This plate is the floor of a quadcopter's frame; 60 a year. Datum: its centre, x to the left, y aft, in mm.

- Four arm clamps stand on it. Their axes start at (±41.7, ±67.9) and run outward at 35° to x. Each base covers -2 to 23 along and ±16 across, with M3 screws at 3.5 and 17 along, ±13 across. A pressed 3 mm dowel sits 7 along at front right and rear left, 14 at the others.
- Leg brackets: M3 at (±44, ±6). In a hard landing each pulls outward with 1.8 kN.
- Power board: M3 at (±31, ±12).
- Battery rails, from below: M3 at x ±44.5, y -24, 36 and 96.
- Payload mount, from below: M3 at (±21.5, -90). Here and at y 96 no tool reaches the top.
- Two modules: M2.5 at (-12, -91), (12, -55), (-12, 55), (12, 91).
- Battery leads rise within x ±11, y -46.5 to -37.7.
- The shell leaves x ±55 at the waist.

Nearly everything here is a hole in a flat sheet, so I laser-cut it from 2 mm 6061-T6. Only the four dowel holes are drilled and reamed, because a press fit needs a truer bore than the laser leaves. The plate is tumbled and anodised.

The outline is 108 mm wide at the waist and spreads to a corner under each clamp. Screws that nobody can reach from above get clinch nuts, in 4.2 mm holes. A 26 x 23.5 mm opening passes the battery leads.

Six windows save weight. The two largest, 22 x 64 mm, lie in the direct line between the legs, so the pull must go round them. That bends the 29 mm strip outside each window. As a beam with free ends it sees about 20 N m over 260 mm³, 78 MPa. The band ahead of the windows, 6.5 mm at its narrowest, carries 1.3 kN, 100 MPa, against 240. Window corners have a 5 mm radius against cracks.

The model, in build123d:

```python
"""Lower plate."""

import math
from build123d import *

CUT = Mode.SUBTRACT
BOTH, QUARTERS = ((1, 1), (-1, 1)), ((1, 1), (-1, 1), (1, -1), (-1, -1))
MOTOR_X = 226
MOTOR_Y = 197
ARM_ANGLE = 35  # of the arms to the x axis
ARM_LENGTH = 200
ARM_GAP = 25  # from the motor's axis to the tube's end
ARM_ROOT = -ARM_GAP - ARM_LENGTH
ARM_SIGNS, SPIN = ((-1, -1), (1, -1), (1, 1), (-1, 1)), (1, -1, 1, -1)  # anticlockwise from above is 1
DOWEL_D = 3
DOWEL_AT = {1: 7, -1: 14}
LOWER_T = 2
CLAMP_SCREWS = [(x, y) for x in (3.5, 17) for y in (-13, 13)]
POWER_SCREWS = [(sx * 31, sy * 12) for sx, sy in QUARTERS]
MODULE_Y = 73
MODULE_SCREWS = [(-12, -18), (12, 18)]
BRACKET_FEET = [(44, y) for y in (-6, 6)]
PACK_FRONT = -34
PLUG_W = 22
PLUG_BACK = -46.5
RAIL_X = 44.5
RAIL_Y = 36
RAIL_PITCH = 60
RAIL_HOLES = [(0, k * RAIL_PITCH) for k in (-1, 0, 1)]
RAIL_SCREWS = [(sx * RAIL_X, RAIL_Y + y) for _, y in RAIL_HOLES for sx in (1, -1)]
MOUNT_Y = -110
POSTS = [(sx * 21.5, sy * 20) for sx, sy in QUARTERS]


def polar(r, *angles):
    return [(r * math.cos(math.radians(a)), r * math.sin(math.radians(a))) for a in angles]


def on_arm(u, v, h=0):
    """A point by the rear left arm: u outward from its motor, v across toward the centre line."""
    (c, s), = polar(1, ARM_ANGLE)
    return (MOTOR_X + u * c - v * s, MOTOR_Y + u * s + v * c, h)


def by_arms(places):
    """Places on a clamp, for all four arms."""
    return [(sx * x, sy * y) for sx, sy in QUARTERS for x, y, _ in (on_arm(ARM_ROOT + u, v) for u, v in places)]


def mirrored(places, signs=BOTH):
    return [(sx * x, sy * y) for sx, sy in signs for x, y in places]


def all_round(quarter):
    """An outline with two planes of symmetry, from its quarter, which runs from +x to +y."""
    half = quarter + [(-x, y) for x, y in quarter[::-1]]
    return half + [(-x, -y) for x, y in half]


def moved(places, dx, dy):
    return [(x + dx, y + dy) for x, y in places]


def bosses(places, d, z0, z1, mode=Mode.ADD):
    with Locations(*[(x, y, (z0 + z1) / 2) for x, y in places]):
        Cylinder(d / 2, abs(z1 - z0), mode=mode)


def holes(places, d, z0, z1):
    bosses(places, d, z0, z1, CUT)


def prism(points, start, end, plane=Plane.XY, radius=0, mode=Mode.ADD):
    with BuildSketch(plane.offset(start)) as section:
        Polygon(*points, align=None)
        if radius:
            fillet(section.vertices(), radius)
    extrude(section.sketch, amount=end - start, dir=plane.z_dir, mode=mode)


def corners(x0, x1, y0, y1):
    return [(x0, y0), (x1, y0), (x1, y1), (x0, y1)]


def block(x0, x1, y0, y1, z0, z1, radius=0, mode=Mode.ADD):
    prism(corners(x0, x1, y0, y1), z0, z1, radius=radius, mode=mode)


MOUNT_POSTS = moved(POSTS, 0, MOUNT_Y)
REAR_POSTS = MOUNT_POSTS[:2]
MODULE_HOLES = [place for side in (-1, 1) for place in moved(MODULE_SCREWS, 0, side * MODULE_Y)]
PLATE_NUTS, CLINCH_HOLE = RAIL_SCREWS[4:] + REAR_POSTS, 4.2
DOWELS = [mirrored([on_arm(ARM_ROOT + DOWEL_AT[spin], 0)[:2]], [signs])[0] for signs, spin in zip(ARM_SIGNS, SPIN)]
LOWER_PLATE_HOLES = by_arms(CLAMP_SCREWS) + RAIL_SCREWS[:4] + POWER_SCREWS + mirrored(BRACKET_FEET)

edge = [(54, 52), on_arm(-219, -16)[:2], on_arm(-198, -16)[:2], on_arm(-198, 16)[:2], (46, 102)]
with BuildPart() as plate:
    prism(all_round(edge), 0, LOWER_T, radius=3)
    block(-PLUG_W / 2 - 2, PLUG_W / 2 + 2, PLUG_BACK - 2, PACK_FRONT + 9, 0, LOWER_T, 3.5, CUT)  # the battery plug's leads
    for side in (1, -1):
        block(side * 3, side * 25, -18, 46, 0, LOWER_T, 5, CUT)
        block(side * 19, side * 37, -46, -24, 0, LOWER_T, 5, CUT)
        block(-20, 20, side * 61, side * 84, 0, LOWER_T, 5, CUT)
    holes(LOWER_PLATE_HOLES, 3.2, 0, LOWER_T)
    holes(PLATE_NUTS, CLINCH_HOLE, 0, LOWER_T)
    holes(MODULE_HOLES, 2.7, 0, LOWER_T)
    holes(DOWELS, DOWEL_D, 0, LOWER_T)

result = plate.part
```
